- Endless track for a crawler that drives on wet, scaly, oily steel tubes.
- Datum: the line between the wheel centres, 316 mm apart, and the belt's middle plane.
- Rear: two sprockets, 18 to 25.5 mm from the middle plane on each side, outside radius 37 mm. Each has twelve gaps 8.6 mm wide, with round floors at radius 32.2 mm.
- Front: an idler of radius 34.5 mm over the middle 34 mm, and 32 mm beyond.
- Between the wheels, skids 34 mm wide have their faces 34.5 mm above and below the line.
- The ground lies 46 mm below the line.
- Pull: 334 N, 540 N at peak. The idler has 7 mm of take-up in all.
- Room: 52 mm wide.
- 20 a year.

Rubber alone would stretch and climb out of the sprockets, so the pull goes into an endless aramid ply, 1 mm thick and 47 mm wide, with NBR pressed round it. NBR stands the oil.

The count follows from the wheels: the pitch is 632/(n − 12). With 43 pitches of 20.4 mm the cords lie at radius 38.9 mm, near the middle of a body that runs from 37 to 40.5. With 42 they would break out of its outside; 44 would leave 0.2 mm of rubber under them.

Lugs are 4.5 mm high at the edges, where the sprockets drive them. Within 18 mm of the middle they are only 2.5 mm high and run on idler and skids. The high ends stand 1 mm clear of those on each side and keep the belt on track.

Cleats 5.5 mm high reach the ground line. Between the lugs, narrow grooves remain where the mould's noses carry the ply.

CAD program (CadQuery, mm):

```python
"""Track belt. Moulded round its cords, which lie on the mould's winding noses; these leave a groove between the lugs"""

import math
import cadquery as cq

POD_Z = 46
WHEELS, BELT_W, CLEATS, SPROCKET_TEETH = 316, 50, 43, 12
AXLE = WHEELS / 2
BELT_IN, BELT_OUT, CLEAT_TOP, CLEAT_ROOT = 37, 40.5, 12.4, 13.6
BELT_PITCH = 2 * WHEELS / (CLEATS - SPROCKET_TEETH)
LUG_R = 4
LUG_HIGH = 4.5
LUG_Y = 18
LUG_MIDDLE = 2.5
LUG_AT, IDLER_R = BELT_IN - LUG_HIGH + LUG_R, BELT_IN - LUG_MIDDLE
PLY_R, PLY_T, PLY_W, PLY_NOSE = BELT_PITCH * SPROCKET_TEETH / (2 * math.pi), 1, 47, 1.5  # the cords, on the pitch line


def along_y(y):
    """The workplane for (x, z) at y; it extrudes towards -y."""
    return cq.Workplane("XZ", origin=(0, y, 0))


def loop(radius, width):
    """A solid slot round both wheels, centred on y = 0."""
    return along_y(width / 2).slot2D(WHEELS + 2 * radius, 2 * radius).extrude(width)


def belt_spot(k):
    """Where the belt's k-th cleat stands: its wheel's centre, or the point on the line between them, and its way outward."""
    half = SPROCKET_TEETH / 2
    run, k = WHEELS / BELT_PITCH, k % CLEATS
    if k <= run:
        return AXLE - k * BELT_PITCH, 90
    if k <= run + half:
        return -AXLE, 90 + (k - run) * 180 / half
    if k <= 2 * run + half:
        return -AXLE + (k - run - half) * BELT_PITCH, 270
    return AXLE, 270 + (k - 2 * run - half) * 180 / half


def spots(body, shift):
    """Copies of a body, one per cleat, all round the belt."""
    copies = []
    for k in range(CLEATS):
        x, angle = belt_spot(k + shift)
        copies.append(body.rotate((0, 0, 0), (0, -1, 0), angle).translate((x, 0, 0)).val())
    return cq.Workplane(obj=cq.Compound.makeCompound(copies))


cleat = (
    along_y(BELT_W / 2)
    .polyline([(BELT_OUT - 1.5, -CLEAT_ROOT / 2), (POD_Z, -CLEAT_TOP / 2), (POD_Z, CLEAT_TOP / 2), (BELT_OUT - 1.5, CLEAT_ROOT / 2)])
    .close()
    .extrude(BELT_W)
    .edges("|Y")
    .edges(">X")
    .fillet(0.8)
)
lug = (  # drive lug
    along_y(BELT_W / 2)
    .moveTo(LUG_AT, -LUG_R)
    .lineTo(BELT_IN + 0.5, -LUG_R)
    .lineTo(BELT_IN + 0.5, LUG_R)
    .lineTo(LUG_AT, LUG_R)
    .threePointArc((LUG_AT - LUG_R, 0), (LUG_AT, -LUG_R))
    .close()
    .extrude(BELT_W)
)
nose = (
    along_y(BELT_W / 2)
    .moveTo((BELT_IN - 1 + PLY_R) / 2, 0)
    .rect(PLY_R - BELT_IN + 1, PLY_NOSE)
    .extrude(BELT_W)
)
ply = loop(PLY_R + PLY_T / 2, PLY_W).cut(loop(PLY_R - PLY_T / 2, PLY_W))

belt = (
    loop(BELT_OUT, BELT_W)
    .cut(loop(BELT_IN, BELT_W))
    .union(spots(cleat, 0))
    .union(spots(lug, 0))
    .cut(spots(nose, 0.5))
    .cut(loop(IDLER_R, 2 * LUG_Y))  # skids and idler run in this lane, and the high lugs keep the belt on them
    .cut(ply)
)

result = belt
```
